- Takes the torque of a belt pulley at the rear of a robot's forearm to a reducer at its front.
- Datum: the pulley's rear face, z forward.
- Pulley: bore 65 mm, z 0 to 20, keyway for a 6 × 4 key.
- Ball bearing 65 × 90 × 13 at z 22 to 35, free to slide in its housing.
- Reducer input: bore 65, z 977 to 1,054, same keyway; it locates the shaft and carries its front end.
- A second shaft, 50 mm across, turns inside along the whole length. Its needle bearing, 58 across and 20 long, sits in this shaft's rear end.
- A fixed tube of 70 mm bore surrounds it from z 37 to 327.
- 56 N m at peak, reversing, 1,270 rpm; dry.
- Yearly need: 60.

The neighbours leave a ring between 50 and 70 mm for this shaft, so it is a tube: 65 outside to suit pulley, bearing and reducer, and 57 inside, which clears the inner shaft by 3.5 mm. Torque is no issue: 56 N m in a 4 mm wall gives about 2.5 MPa.

The tight spot is the rear end, where the pulley's key lies over the needle bearing's seat. The wall there is 3.5 mm and the keyseat takes 2.5, so 1 mm remains. A key of full height would cut through; the low 6 × 4 one just fits, and at peak it shears at 1,730 / 96 = 18 MPa.

It is sawn from drawn 42CrMo4 tube, 1,040 mm long, then keyseated, hardened and ground. The front 65 mm are ground slightly larger, for a press fit in the reducer. The rest is only 0.013 mm over 65, a light press for the rear bearing's ring.

The model, in CadQuery:

```python
"""Outer shaft. z runs forward from its rear end, which stands 1 mm out behind the pulley's rear face."""

import cadquery as cq

TIGHT = 0.04  # goes on pins, tubes and shafts that are pressed in
SNUG = 0.013  # goes on shafts under bearings and keyed hubs
KEY_WIDTH, KEY_SUNK, KEY_LENGTH = 6, 2.5, 16
NEEDLE_OUTER, NEEDLE_WIDTH = 58, 20

DIAMETER = 65
BORE = 57
LENGTH = 1040

outside = [
    ((DIAMETER + SNUG) / 2, 0),
    ((DIAMETER + SNUG) / 2, 975),
    ((DIAMETER + TIGHT) / 2, 975),
    ((DIAMETER + TIGHT) / 2, LENGTH),
]
inside = [
    (NEEDLE_OUTER / 2, 0),
    (NEEDLE_OUTER / 2, NEEDLE_WIDTH),
    (BORE / 2, NEEDLE_WIDTH),
    (BORE / 2, LENGTH),
]

shaft = (
    cq.Workplane("XZ")
    .polyline(outside + inside[::-1])
    .close()
    .revolve(360, (0, 0), (0, 1))
)

keyseats = (
    cq.Workplane("YZ", origin=(DIAMETER / 2 - KEY_SUNK, 0, 0))
    .pushPoints([(0, 11), (0, 1020)])
    .slot2D(KEY_LENGTH, KEY_WIDTH, 90)
    .extrude(KEY_SUNK + 1)
)

result = shaft.cut(keyseats)
```
